- Covers the flight-control board of a spraying drone and keeps mist and rinse water out.
- Datum: centre of the hood's seating face, z up. Below it is a 1 mm gasket on a flat tray, 104 × 72 mm, with M3 threads at (±38, ±30).
- The board is 60 × 58 mm, centred, its top 5.75 mm above the datum.
- Four 6.35 mm antenna sockets at x = ±5.5 and ±16.5, y = 23, and one 8 mm socket at (22, -10), must reach through the top.
- Each socket has a shoulder at z = 13.45 carrying an O-ring of 2 mm cord, to be squeezed to 1.55 mm.
- The barometer on the board needs outside air through a stick-on membrane disc, 10 mm across.
- 1,500 a year.

The sockets fix the height. Shoulders at 13.45 mm plus a squeezed ring of 1.55 mm put the roof's underside at 15 mm. With a 2 mm roof, the hood is 17 mm high.

I mould it in PC-ABS, which gives box, flange and openings in one tight piece. Walls are 2 mm with 1° of draft, and the inside clears the board by about 1.9 mm all round. Inside corners at the roof have R1 and outside ones R3, which keeps the wall even.

The flange is 86 × 72 mm. It is wide at the two sides that carry the screws, and the gasket still has 5 mm to seal on along the other two. The socket holes are 7 and 8.6 mm, for 0.3 mm all round. The five sockets are soldered to one board, and soldering and moulding can easily put them 0.2 mm out of line. Holes of 6.5 and 8.2 mm would leave under 0.08 and 0.1 mm, and the hood would jam or strain the joints. The O-rings under the roof still do the sealing, since the middle of their cord runs 8.35 and 10 mm across, outside the holes. A 3 mm port at (-14, -20) lies clear of the sockets, with flat roof round it for the membrane.

The part in CadQuery (millimetres):

```python
"""Control hood."""

from math import radians, tan
import cadquery as cq

SIDES = (1, -1)
DRAFT = 1
TRAY_L = 72
HOOD_W = 68
HOOD_L = 66
HOOD_H = 17
HOOD_WALL = 2
HOOD_FLANGE_W = 86
HOOD_SCREW = (38, 30)
HOOD_FILLET = HOOD_WALL / 2
FC_SMA, FC_PLUG = [(x, 23) for x in (-16.5, -5.5, 5.5, 16.5)], (22, -10)
STATIC_PORT, STATIC_PORT_D = (-14, -20), 3  # the barometer breathes through it, under a membrane


def four(x, y):
    return [(a * x, b * y) for a in SIDES for b in SIDES]


def outline(inset, radius):
    """The plan of the hood, moved inward and with its corners rounded."""
    return cq.Sketch().rect(HOOD_W - 2 * inset, HOOD_L - 2 * inset).vertices().fillet(radius)


def drafted(height, inset, radius):
    """A prism on the plan of the hood that narrows toward the top."""
    bottom = outline(inset, radius)
    top = outline(inset + height * tan(radians(DRAFT)), radius)
    return cq.Workplane("XY").placeSketch(bottom, top.moved(cq.Location((0, 0, height)))).loft(ruled=True)


flange = (
    cq.Workplane("XY")
    .rect(HOOD_FLANGE_W, TRAY_L)
    .extrude(HOOD_WALL)
    .edges("|Z")
    .fillet(3)
    .faces(">Z")
    .workplane()
    .pushPoints(four(*HOOD_SCREW))
    .hole(2 * 1.7)
)

# the foot of the walls, where they meet the flange
foot = cq.selectors.BoxSelector(
    (-HOOD_W / 2 - 0.5, -HOOD_L / 2 - 0.5, HOOD_WALL - 0.5),
    (HOOD_W / 2 + 0.5, HOOD_L / 2 + 0.5, HOOD_WALL + 0.5),
)

room = drafted(HOOD_H - HOOD_WALL, HOOD_WALL, 3).faces(">Z").edges().fillet(HOOD_FILLET)

hood = (
    flange.union(drafted(HOOD_H, 0, 5))
    .edges(foot)
    .fillet(HOOD_FILLET)
    .faces(">Z")
    .edges()
    .fillet(HOOD_FILLET + HOOD_WALL)
    .cut(room)
)

# 0.3 all round the sockets, which are soldered to one board
for points, d in ((FC_SMA, 7), ([FC_PLUG], 8.6), ([STATIC_PORT], STATIC_PORT_D)):
    hood = hood.cut(
        cq.Workplane("XY", origin=(0, 0, HOOD_H - HOOD_WALL))
        .pushPoints(points)
        .circle(d / 2)
        .extrude(HOOD_WALL + 3)
    )

result = hood
```
